Ropes and hands catch the plug on top of our float's instrument, and this part is there to shield it. It sits on a flat plate. Datum: plate top z 0, instrument axis, y forward. The plug is 21 mm across and 23.5 mm high at (0, -17), and its lead runs aft at plate level in a body 19 mm wide. A thinner cable leaves the plug forward, its underside at z 17.7. The plate has M4 threads, 6 mm deep, at (±13, 4). A bridge straddles the spot with its legs' inner faces at x ±38 and its underside at z 35, and a cable clamp begins at y -75. The plug must still be gripped and pulled upward with the guard in place; it comes off its socket after 8.5 mm. It lives outdoors and wet, beside a compass and a radio. We build 200 a year.

A horseshoe answers this: closed in front, open aft for the lead. Acetal is tough, stays dry inside and disturbs neither compass nor radio. Sunlight makes the plain grade chalk and crack, so the plate must be a black, UV-stabilised one. At 200 a year it is milled from plate.

The slot is 23 mm wide and its round end is centred on the plug, so there is 1 mm of air all round. The arms beside it are 9.5 mm thick and run back to y -58, past most of the plug's body. Outside it is 42 mm wide, well inside the bridge's legs.

The height is 15 mm. That stays under the forward cable and leaves 8.5 mm of plug standing out for finger and thumb. Above the plug the bridge leaves 11.5 mm, enough for the 8.5 mm that the plug must rise, but not for the hand that pulls it: a thumb is some 20 mm wide, so it needs 28.5 mm between guard and bridge, and there are only 20. The bridge must be made 10 mm higher, with its underside at z 45; the model doesn't have this change yet, as it holds only the guard. In front of the slot the block is 17.5 mm deep, and the two 4.5 mm screw holes go there. Seen from above, corners and the slot's mouth are rounded to 3 mm, so that ropes slide off. Square top edges would chafe ropes and hands, so these are rounded to 2 mm all round, along the slot too. That leaves 6 mm of flat from each screw's centre to the rounds, and an M4 button head needs only 3.8 mm.

CAD program (CadQuery, mm):

```python
"""Plug guard."""

import cadquery as cq

SOCKET_Y = -17
GUARD_W, GUARD_Y, GUARD_H, GUARD_SLOT = 42, (-58, 12), 15, 23
GUARD_EDGE_R = 2  # of the top edges, where ropes and hands pass
GUARD_SCREWS = [(13, 4), (-13, 4)]
M4_CLEAR = 4.5

slot = (
    cq.Workplane("XY")
    .center(0, SOCKET_Y - 40)
    .slot2D(80 + GUARD_SLOT, GUARD_SLOT, 90)
    .extrude(GUARD_H)
)

guard = (
    cq.Workplane("XY")
    .center(0, (GUARD_Y[0] + GUARD_Y[1]) / 2)
    .rect(GUARD_W, GUARD_Y[1] - GUARD_Y[0])
    .extrude(GUARD_H)
    .cut(slot)
    .edges("|Z")
    .edges("<Y or >Y")
    .fillet(3)
    .faces(">Z")
    .edges()
    .fillet(GUARD_EDGE_R)
    .faces(">Z")
    .workplane(origin=(0, 0, 0))
    .pushPoints(GUARD_SCREWS)
    .hole(M4_CLEAR)
)

result = guard
```
